Over the moving sign of a valve goes a window, 5,000 a year, through which a red pin 9 mm across can be seen from the side. Taking the top of the valve's boss as datum, the pin rises from 2 mm below to 4 mm above it, with a wider foot, 11.6 mm over corners, that stays at least 1.7 mm below; the boss has an M20 × 1 thread from 1.5 to 8 mm down and a recess 23.4 mm across and 1.5 mm deep above it. A 14 mm rod pumps air in and out of the space over a 6 mm stroke, there is no pressure otherwise, and the surroundings hold light acid fumes.

The part must be clear and tough, so it is PC, injection moulded in a polished tool. The window stands 6 mm above the boss with a 1.2 mm roof, which leaves 0.8 mm over the raised pin. Its bore is 12.4 mm, 1.7 mm clear of the pin all round.

Below, a skirt carries 5 mm of M20 × 1, five turns, plenty for a part without load. The 23 mm flange is 1.5 mm thick and lies flush in the recess. Two notches in it take a key, and hold the part in the mould while its thread is run off.

The rod displaces π × 7² × 6 = 924 mm³ each stroke, so a 1.2 mm breather is drilled in the side of the window. It lets some fume in, the price of not trapping air. Walls stay near 1.5 mm for even cooling.

The part in build123d (millimetres):

```python
"""Cap."""

from build123d import *

RIB = 2.5
SKIN = 2
CAP_R, CAP_H = 7.7, 6
CAP_WALL, CAP_ROOF, CAP_FLANGE_R, BREATHER_D, BREATHER_Z = 1.5, 1.2, 11.5, 1.2, 2.2  # the flange lies flush in the boss
CAP_THREAD_D = 20
CAP_THREAD_L = 5
OUTWARD = (Align.MIN, Align.CENTER)


def profile(*points, plane=Plane.XZ):
    """A closed section; a third number rounds that corner."""
    with BuildSketch(plane) as shape:
        Polygon(*[point[:2] for point in points], align=None)
        for u, v, radius in (point for point in points if len(point) == 3):
            fillet(shape.vertices().sort_by_distance((u, v, 0))[0], radius)
    return shape.sketch


def undrilled_cap():
    inside, skirt, foot = CAP_R - CAP_WALL, CAP_THREAD_D / 2, -CAP_WALL - CAP_THREAD_L
    with BuildPart() as cap:
        revolve(profile((skirt - CAP_WALL, foot), (skirt, foot), (skirt, -CAP_WALL), (CAP_FLANGE_R, -CAP_WALL), (CAP_FLANGE_R - 0.05, 0), (CAP_R, 0),
                        (CAP_R - 0.1, CAP_H, 1.8), (0, CAP_H), (0, CAP_H - CAP_ROOF), (inside, CAP_H - CAP_ROOF, 0.5),
                        (inside + 0.1, -CAP_WALL, 1), (skirt - CAP_WALL - 0.1, -CAP_WALL, 0.5)))
        # Two notches for a key
        with BuildSketch(), PolarLocations(skirt + 0.3, 2):
            Rectangle(SKIN, RIB, align=OUTWARD)
        extrude(amount=-CAP_WALL, mode=Mode.SUBTRACT)
    return cap.part


with BuildPart() as cap:
    add(undrilled_cap())
    # Lets out the air that the upper rod displaces
    with Locations(Plane(origin=(0, CAP_R, BREATHER_Z), z_dir=(0, 1, 0))):
        Hole(BREATHER_D / 2, CAP_R / 2)

result = cap.part
```
